On each flank of a reception robot, the ABS front shell and the removable back panels meet in an upright seam; this part lines them up from 52 to 895 mm above the floor. The front shell already has a flat ABS strip, 10 mm thick, flush with its rim, to which this one is fixed. That strip is about 8 mm wide, and widens into a 24 mm tab, without a hole, at each of the two screws named below. The back panels slide on from behind. Their inside lies about 256 mm from the robot's middle at the foot, 183 at the waist (282 mm high) and 236 at the chest (880 mm high), and closes in slightly behind the seam. At 560 and 780 mm high, 199 mm from the middle, M5 screws from the frame must hold the front shell through this part. A leaning visitor puts about 45 N on each. 60 pieces a year.

The strip must follow a long curved wall, yet lie flat against its neighbour. So it is cut as a flat profile from 10 mm ABS sheet, on a router or mill. The same plastic as the shell can be cemented, and a flat piece turned over serves the other flank.

Its outer edge keeps 0.3 mm from the panels' inside, measured 10 mm behind the seam, where they are closest. The panels therefore slide on without force and still line up. The strip is 6.7 mm wide, narrow enough to bend a little to the wall when it is cemented.

That is too narrow for an M5 thread. At each screw it widens into a round tab of 24 mm with a 6.4 mm hole for a brass insert as long as the sheet is thick. About 9 mm of plastic remains round it.

Common M5 inserts ask for that hole; one of 6 mm would be about 0.4 mm too tight. If the insert's maker gives another figure, that one goes. The four inner corners where the tabs meet the strip have a radius of 3 mm, which a 6 mm cutter can follow. No router or mill can cut them sharp, and the radius also spares the ABS a notch.

CAD program (CadQuery, mm):

```python
"""Lap strip. Cemented onto the front shell's strip. The back panels slide over it, and its tabs are screwed to the frame.
Drawn lying flat: x is the distance from the robot's middle, y the height above the floor, and z the sheet's thickness."""

import math
import cadquery as cq

WALL = 3
SEAM_Y = 50
DRAFT = 0.024
BODY = [(-20, 260, -255, 130, 7.5, 12, -1), (20, 260, -255, 130, 7.5, 12, 0), (70, 259, -252, 130, 7.4, 11.5, 0), (130, 253, -240, 130, 7, 10.5, 0),
        (175, 242, -220, 130, 6.3, 9, 0), (215, 222, -184, 130, 5.2, 6.8, 0), (250, 199, -147, 130, 4.3, 5, 0), (282, 186, -131, 130, 3.9, 4.4, 0),
        (325, 191, -138, 130, 3.9, 4.4, 0), (400, 208, -163, 130, 3.9, 4.5, 0), (500, 221, -183, 141, 3.9, 4.6, 0), (620, 231, -196, 157, 3.9, 4.6, 0),
        (750, 237, -201, 164, 3.9, 4.6, 0), (880, 239, -201, 165, 3.9, 4.6, 0), (950, 238, -199, 165, 3.9, 4.6, 0.2), (993, 227, -191, 161, 3.7, 4.3, 0.7),
        (1021, 202, -172, 153, 3.3, 3.7, 1), (1036, 162, -140, 141, 2.8, 3, 1), (1042, 100, -80, 110, 2.3, 2.3, 1), (1045, 40, 0, 76, 2, 2, 1)]
BACK_FULL = (2.8, 2.2)
STRIP_T, STRIP_W, STRIP_Z, LAP_PLAY = 10, 8, (52, 895), 0.3
TAB_X = 199
TAB_Z = (560, 780)
TAB_D = 24
TAB_HOLE = 6.4  # for a common M5 insert; the figure of its maker goes first
TAB_ROUND = 3  # in the inner corners, for a cutter of 6
FLANK_X = 238


def sin(degrees):
    return math.sin(math.radians(degrees))


def cos(degrees):
    return math.cos(math.radians(degrees))


def arcs(sketch, points):
    """Arcs through the points, going on from the first of them."""
    for k in range(0, len(points) - 2, 2):
        sketch = sketch.threePointArc(points[k + 1], points[k + 2])
    return sketch


def running(steps):
    """The length run at the start and after each step."""
    run = [0]
    for step in steps:
        run.append(run[-1] + step)
    return run


def step_at(run, s):
    """The number of the step in which the length s falls."""
    return sum(r <= s for r in run) - 1


def smooth(rows):
    """A curve through the rows that never overshoots them, asked by the length along it; and that length."""
    steps = [math.hypot(b[0] - a[0], max(abs(v - u) for u, v in zip(a[1:4], b[1:4]))) for a, b in zip(rows, rows[1:])]
    rates = [[(v - u) / h for u, v in zip(a, b)] for a, b, h in zip(rows, rows[1:], steps)]
    slopes = [rates[0], *([2 * p * q / (p + q) if p * q > 0 else 0 for p, q in zip(a, b)] for a, b in zip(rates, rates[1:])), rates[-1]]
    run = running(steps)

    def row(s):
        k = min(max(step_at(run, s), 0), len(steps) - 1)
        t, h = (s - run[k]) / steps[k], steps[k]
        return [(1 + 2 * t) * (1 - t) ** 2 * a + t * (1 - t) ** 2 * h * p + t * t * (3 - 2 * t) * b + t * t * (t - 1) * h * q
                for a, b, p, q in zip(rows[k], rows[k + 1], slopes[k], slopes[k + 1])]
    return row, run[-1]


def half_section(row, side, count=16, past=12):
    """Points round the front (-1) or back (1) of one row, from just past the seam on one flank to the other."""
    z, half, front, back, p, q, tip = row
    depth, (p, q) = (back - SEAM_Y, BACK_FULL) if side > 0 else (front - SEAM_Y, (p, q))
    fine = [(half + DRAFT * past, -past * side)]
    for k in range(301):
        rise = sin(0.3 * k) ** (2 / q)
        fine.append(((half - DRAFT * abs(depth) * rise) * round(cos(0.3 * k), 12) ** (2 / p), depth * rise))
    run = running(math.dist(a, b) for a, b in zip(fine, fine[1:]))
    spots = [(step_at(run, run[-1] * k / count), run[-1] * k / count) for k in range(count)]
    quarter = [[u + (v - u) * (s - run[i]) / (run[i + 1] - run[i]) for u, v in zip(fine[i], fine[i + 1])] for i, s in spots]
    return [cq.Vector(x, SEAM_Y + y, z - tip * DRAFT * side * y) for x, y in [*quarter, (0, depth), *((-x, y) for x, y in quarter[::-1])]]


def spline(points):
    return cq.Edge.makeSpline(points, parameters=list(range(len(points))))


def inside_section(s, side, wall):
    """The section s along the body, a wall's thickness under the skin."""
    row = smooth(BODY)[0]
    points = half_section(row(s), side)
    line = spline(points)
    rises = [b - a for a, b in zip(half_section(row(s - 8), side), half_section(row(s + 8), side))]
    return [p - line.tangentAt(k, mode="parameter").cross(rise).normalized() * (wall * side) for k, (p, rise) in enumerate(zip(points, rises))]


def torso(side, wall, count=56):
    """The room inside the front (-1) or back (1) of the body, as a solid."""
    row, length = smooth(BODY)
    wires = []
    for k in range(count):
        s = length * k / (count - 1)
        points = inside_section(s, side, wall)
        if k in (0, count - 1):
            points = [cq.Vector(p.x, p.y, row(s)[0] - wall * bool(k) - row(s)[6] * DRAFT * side * (p.y - SEAM_Y)) for p in points]
        wires.append(cq.Wire.assembleEdges([spline(points), cq.Edge.makeLine(points[-1], points[0])]))
    return cq.Solid.makeLoft(wires)


TABS = [(TAB_X, z) for z in TAB_Z]
FLANK = [(FLANK_X + 50, STRIP_Z[0] + (STRIP_Z[1] - STRIP_Z[0]) * (k / 80) ** 1.4) for k in range(81)]  # closer together at foot and waist


def wall_strip(side, offset, stations, gap, width, tabs=()):
    """A flat strip that follows the inside of the front (-1) or back (1) shell, so far from the seam; each station looks at the wall from outside."""
    skin = max(torso(side, WALL).Faces(), key=lambda face: face.Area())
    y = SEAM_Y + side * offset
    outer, inner = [], []
    for x, z in stations:
        # The sight line ends in the robot's middle and meets the wall once on its way
        sight = cq.Edge.makeLine(cq.Vector(x, y, z), cq.Vector(0, y, z)).split(skin)
        at = sorted(sight.Vertices(), key=lambda v: v.Center().x)[1].Center()
        out = skin.normalAt(at)
        outer.append((at.x - out.x * gap, at.z - out.z * gap))
        inner.append((at.x - out.x * width, at.z - out.z * width))

    sketch = arcs(cq.Workplane("XY").moveTo(*outer[0]), outer).lineTo(*inner[-1])
    strip = arcs(sketch, inner[::-2]).close().extrude(STRIP_T)
    for x, z in tabs:
        end = min(outer, key=lambda at: abs(at[1] - z))[0] - width / 2
        strip = strip.union(
            cq.Workplane("XY")
            .moveTo(end, z - TAB_D / 2)
            .lineTo(x, z - TAB_D / 2)
            .threePointArc((x - TAB_D / 2, z), (x, z + TAB_D / 2))
            .lineTo(end, z + TAB_D / 2)
            .close()
            .extrude(STRIP_T)
        )
    return strip


def is_corner(edge):
    at = edge.Center()
    return at.x > TAB_X + 1 and any(abs(abs(at.y - z) - TAB_D / 2) < 0.01 for z in TAB_Z)


result = (
    wall_strip(1, STRIP_T, FLANK, LAP_PLAY, STRIP_W - 1, TABS)
    # The upright edges where the tabs' straight sides meet the strip
    .edges("|Z").filter(is_corner).fillet(TAB_ROUND)
    .faces(">Z").workplane(origin=(0, 0, 0))
    .pushPoints(TABS).hole(TAB_HOLE)
)
```
